A quarter-turn handle locks a cabinet door. On its spindle sits a flat tongue that swings behind the door frame's jamb and pulls the door shut against a soft gasket. Design the tongue; we need 10 a year.

Datum: the spindle's axis. The spindle ends in an 8 mm square, 3.9 mm long, with an M4 screw and a washer behind it. The square begins level with the jamb's back face when the door is fully shut.

The jamb's edge is 44.8 mm from the axis, and the cabinet's side wall 58.8 mm. Before it is latched, the door stands 2.4 mm too far out, held off by the gasket. The tongue has to catch it there and draw it in, coming from above or below.

Take 50 N on the tongue at the jamb. The air is steamy.

The washer can only clamp the tongue if it is thicker than the 3.9 mm square, so it is cut from 4 mm S235 sheet. Such sheet may come 0.2 mm thin, and the tongue would then rattle: use a piece that measures at least 3.95 mm. The tip is 53 mm from the axis: 8.2 mm behind the jamb, and 5.8 mm short of the side wall. Both ends are round, 22 mm wide, and the square hole is 8.2 mm.

To catch a door that stands 2.4 mm out, the face toward the jamb is bevelled by 3 mm at 30°. The bevel runs all round, so it works from either direction. It takes 5.2 mm of width, which still leaves a flat strip of 3 mm on the jamb.

The weakest section is beside the square hole, where the bevels leave a modulus of about 18 mm³: 50 N × 45 mm / 18 mm³ = 125 MPa, about half of the steel's yield. The outline is laser cut, the bevel ground, and the piece zinc plated against the steam.

The part in build123d (millimetres):

```python
"""Latch tongue. The origin is the middle of its outline, on the washer's side.
The spindle's axis is at x = 21, the tip at x = -32; the bevelled face, toward the jamb, is at z = 4."""

import math
from build123d import *

TONGUE_L, TONGUE_W, TONGUE_T, SPINDLE_SQUARE = 53, 22, 4, 8
RAMP_H, RAMP_ANGLE = 3, 30  # the tongue's bevel draws the door onto its gasket

with BuildPart() as tongue:
    with BuildSketch():
        SlotCenterToCenter(TONGUE_L - TONGUE_W / 2, TONGUE_W)
        with Locations(((TONGUE_L - TONGUE_W / 2) / 2, 0)):
            Rectangle(SPINDLE_SQUARE + 0.2, SPINDLE_SQUARE + 0.2, mode=Mode.SUBTRACT)
    extrude(amount=TONGUE_T)
    top = tongue.faces().sort_by(Axis.Z)[-1]
    chamfer(top.outer_wire().edges(), RAMP_H / math.tan(math.radians(RAMP_ANGLE)), RAMP_H, reference=top)

result = tongue.part
```
